- Hangs under a swing arm and strikes a shock absorber at each end of a 90° swing.
- Datum: the arm's flat underside, z = 0, on the part's own axis, z up.
- Arm: 16 mm socket, 22 mm deep. An M8 x 25 screw comes down through it; its head seats at z = 34.
- Absorbers: caps 12 mm across, centred at z = -62, one on each side. They are set by their threads.
- Fixed base below: its highest face in the way is at z = -76.
- Load: up to 2 kN sideways from each absorber, about a million times a year.
- 300 a year.

The blow lands 62 mm below the arm, so the part is a short cantilever: 2,000 N x 62 mm = 124 N m at its root. The 25 mm body begins 10 mm lower, under the collar: 2,000 N x 52 mm = 104 N m, or 68 N/mm² in C45. A 3 mm radius in that corner holds the peak to about 110 N/mm², low enough for repeated blows.

The spigot is only 16 mm, and shouldn't carry this bending alone. The screw therefore draws a shoulder hard against the arm. A plain 25 mm shoulder on an M8 screw would tip right over only at about 15 kN x 12.5 mm = 188 N m. But one side of it would begin to lift at 15 kN x 4.4 mm = 66 N m, where 4.4 mm is (25² + 16²) / (8 x 25). A full blow of 124 N m would open it and bend the screw and spigot, a million times a year from each side. So the dog has a 45 mm collar, 10 mm thick, against the arm, and a thread for an M10 x 25 screw of class 8.8: the shoulder stays shut up to about 24 kN x 6.3 mm = 152 N m.

The arm's designer is asked for an 11 mm screw hole and a 20 mm counterbore in place of the M8's, with the seat still at z = 34, and for a hardened washer, 18 mm across, under the head. The bare head would press the arm's cast aluminium with about 230 N/mm² and could sink in and slacken; the washer brings that down to 150 N/mm². The spigot is 21 mm long, 1 mm short of the socket's depth, so the shoulder always seats first.

The body hangs 71 mm down. It covers the whole absorber cap and clears the base by 5 mm. A plain dog of bright bar would need turning only at the spigot and ends; with the collar, it is turned from 50 mm bar.

The model, in build123d:

```python
"""Stop dog, from its lower end up: the arm's underside is at z = 71 here. Its screw draws the shoulder tight under the swing arm."""

import math
from build123d import *

Z = Vector(0, 0, 1)
STANDING = (Align.CENTER, Align.CENTER, Align.MIN)
G18, G14 = 9.73, 13.16  # ISO 228 ports G1/8 and G1/4
PITCH = {3: 0.5, 4: 0.7, 5: 0.8, 6: 1, 8: 1.25, 10: 1.5, 12: 1.75, G18: 0.907, G14: 1.337}  # ISO 261 coarse
DOG_D = 25
DOG_COLLAR, DOG_FILLET = (45, 10), 3  # across and thick, against the arm; and the radius under it
DOG_SPIGOT = 16
DOG_BOTTOM = 25
DOG_SOCKET = 22
DOG_TAP = (10, 16)
FOOT_Z = 96


def facing(at, way, across=None):
    """A place whose z points along way."""
    return Plane(Vector(at), x_dir=across, z_dir=way).location


def boss(d, at, way, length, mode=Mode.ADD):
    with Locations(facing(at, way)):
        Cylinder(d / 2, length, align=STANDING, mode=mode)


def bore(d, at, way, depth, lead_in=0):
    """A flat-bottomed or through hole."""
    boss(d, at, way, depth, Mode.SUBTRACT)
    if lead_in:
        with Locations(facing(at, way)):
            Cone(d / 2 + lead_in, d / 2, lead_in, align=STANDING, mode=Mode.SUBTRACT)


def drilled(d, at, way, depth):
    """A blind hole that ends in the drill's point."""
    bore(d, at, way, depth)
    with Locations(facing(Vector(at) + way * depth, way)):
        Cone(d / 2, 0, d / 2 / math.tan(math.radians(70)), align=STANDING, mode=Mode.SUBTRACT)


def tap_drill(size, pitch=None):
    return round(size - (pitch or PITCH[size]) + 0.001, 1)


def tapped(size, at, way, depth, pitch=None):
    """A blind thread, drilled three pitches deeper."""
    drilled(tap_drill(size, pitch), at, way, depth + 3 * (pitch or PITCH[size]))
    bore(size, at, way, depth)


DOG_SHOULDER = FOOT_Z - DOG_BOTTOM
DOG_LONG = DOG_SHOULDER + DOG_SOCKET - 1

with BuildPart() as dog:
    Cylinder(DOG_D / 2, DOG_SHOULDER, align=STANDING)
    boss(DOG_COLLAR[0], (0, 0, DOG_SHOULDER), -Z, DOG_COLLAR[1])  # it keeps the joint shut under a full blow
    under_collar = dog.edges().filter_by(GeomType.CIRCLE).group_by(Axis.Z)[1]
    fillet(min(under_collar, key=lambda edge: edge.radius), DOG_FILLET)
    Cylinder(DOG_SPIGOT / 2 - 0.01, DOG_LONG, align=STANDING)
    rims = dog.edges().filter_by(GeomType.CIRCLE).sort_by(Axis.Z)
    chamfer([rims[0], rims[-1]], 1)
    tapped(DOG_TAP[0], (0, 0, DOG_LONG), -Z, DOG_TAP[1])

result = dog.part
```
